The fixed plate of a microscope's XY stage lies flat on the stand, passes at least 30 mm of light and guides a carriage 55 mm front to back. In mm right of and behind the light axis, heights above the stand: M3 threads at (0, 92.5) and (±44, −51); rows of 3 mm balls at ±64.5, 3.25 high, running from −46.5 to 74 on 1.1 mm triangular wires, with guide bars' faces at ±65; a 3 mm thick rack with M2 threads at (58.9, 20/55/90), and a stop block with a 2 mm dowel at (44, 0) and M2 threads at (44, ±5.5), both seated 6.5 high; the carriage plate, with a 40 mm light slot, passing 8 high. A row takes up to 60 N down or up, a forced knob puts 160 N between rack and block, and 1,000 a year work indoors.

Rack and stop block seat 6.5 mm above the stand, which sets the thickness. I mill the plate from aluminium 6061-T6 and anodise it black. In steel, 128 × 155 × 6.5 mm would weigh 1.0 kg, against 0.35 kg.

Each side has a groove 3.2 mm high and 1.1 mm deep for two hard wires, as the balls would dent bare aluminium. It lies at mid-thickness, with 1.6 mm of metal above and below. A 20 mm keyseat cutter runs out at its ends, where 2 mm holes take pins that stop the wires. The front pins' faces stay 1.5 mm clear of the end balls.

The light hole is 38 mm, just inside the 40 mm slot above. The stand screws are countersunk, because the carriage plate passes only 1.5 mm over them and an M3 pan head is 2.4 mm high. The M2 heads sit in counterbores from below. These leave 3.3 mm of plate, so a 6 mm screw enters the 3 mm rack by 2.7 mm.

The part in OpenSCAD (millimetres):

```openscad
// Base plate. The origin is the middle of its underside, 22.5 mm behind the light axis; +x is right and +y is back.

$fn = 96;

DEPTH = 155;
CLEAR = [[2, 2.4], [2.5, 2.9], [3, 3.4], [4, 4.5]];
SINK = [[2, 4.4], [2.5, 5.7], [3, 6.4]];
PAN_D = [[2, 4.5], [2.5, 5.5], [3, 6.5], [4, 8.5]];  // counterbore
PAN_H = [[2, 3.2], [2.5, 2], [3, 2.5], [4, 3.5]];  // and its depth
PIN_D = 2;
PIN_L = 6;
BALL_D = 3;
WIRE_LEG = 1.1;
GAP = 1;
GROOVE_H = BALL_D * cos(45) + WIRE_LEG;
GROOVE_DEPTH = (GROOVE_H - GAP) / 2;
DISC_D = 20;  // the keyseat cutter, which runs out at the grooves' ends
Y_GROOVE_L = DEPTH - 12;
STOP_PIN_DEPTH = PIN_L + 1;
Y_ROW_Z = 3.25;
MODULE = 0.5;
TEETH = 19;
HELIX = 20;
PITCH_R = MODULE * TEETH / cos(HELIX) / 2;
KNOB_X = 69;
Y_RACK_Y = 32.5;
RACK_SCREWS = [-35, 0, 35];
Y_SCREW_BACK = 5;
BASE_W = 128;
BASE_T = 6.5;
LIGHT_D = 38;
LIGHT_Y = -22.5;
MOUNT_HOLES = [[0, 70], [-44, -73.5], [44, -73.5]];  // for M3 flat heads
BLOCK_X = 44;
BLOCK_SCREWS = [-5.5, 5.5];
Y_RACK_SCREW_X = KNOB_X - PITCH_R - Y_SCREW_BACK;
BASE_SCREWS = concat(
    [for (s = RACK_SCREWS) [Y_RACK_SCREW_X, Y_RACK_Y + s]],
    [for (s = BLOCK_SCREWS) [BLOCK_X, LIGHT_Y + s]]
);
eps = 0.01;

// The holes go down from the face at z = 0.
module hole(d, depth) {
    translate([0, 0, -depth])
        cylinder(d = d, h = depth + eps);
}

module countersunk(d) {
    sink_r = lookup(d, SINK) / 2;
    hole(lookup(d, CLEAR), BASE_T + eps);
    translate([0, 0, -sink_r])
        cylinder(r1 = 0, r2 = sink_r + eps, h = sink_r + eps);
}

module counterbored(d) {
    hole(lookup(d, CLEAR), BASE_T + eps);
    hole(lookup(d, PAN_D), lookup(d, PAN_H));
}

// A blind hole for a pin, drilled a little deeper.
module reamed(depth) {
    hole(PIN_D, depth);
    hole(PIN_D - 0.2, depth + 0.5);
}

// What a disc cutter takes out along a straight line in y.
module disc_cut(length, width) {
    linear_extrude(width, center = true)
        hull()
            for (y = [-length / 2, length / 2])
                translate([0, y])
                    circle(d = DISC_D);
}

// A groove about the origin of a face towards +x, with the holes for its stop pins.
module race_groove(length) {
    translate([DISC_D / 2 - GROOVE_DEPTH, 0, 0])
        disc_cut(length, GROOVE_H);
    for (y = [-length / 2, length / 2])
        translate([0, y, 0])
            rotate([0, 90, 0])
                reamed(STOP_PIN_DEPTH);
}

module base() {
    difference() {
        translate([-BASE_W / 2, -DEPTH / 2, 0])
            cube([BASE_W, DEPTH, BASE_T]);
        for (a = [0, 180])
            rotate([0, 0, a])
                translate([BASE_W / 2, 0, Y_ROW_Z])
                    race_groove(Y_GROOVE_L);
        translate([0, LIGHT_Y, BASE_T])
            hole(LIGHT_D, BASE_T + eps);
        translate([BLOCK_X, LIGHT_Y, BASE_T])
            hole(PIN_D, BASE_T + eps);
        for (p = MOUNT_HOLES)
            translate([p[0], p[1], BASE_T])
                countersunk(3);
        // from below
        for (p = BASE_SCREWS)
            translate([p[0], p[1], 0])
                rotate([180, 0, 0])
                    counterbored(2);
    }
}

base();
```
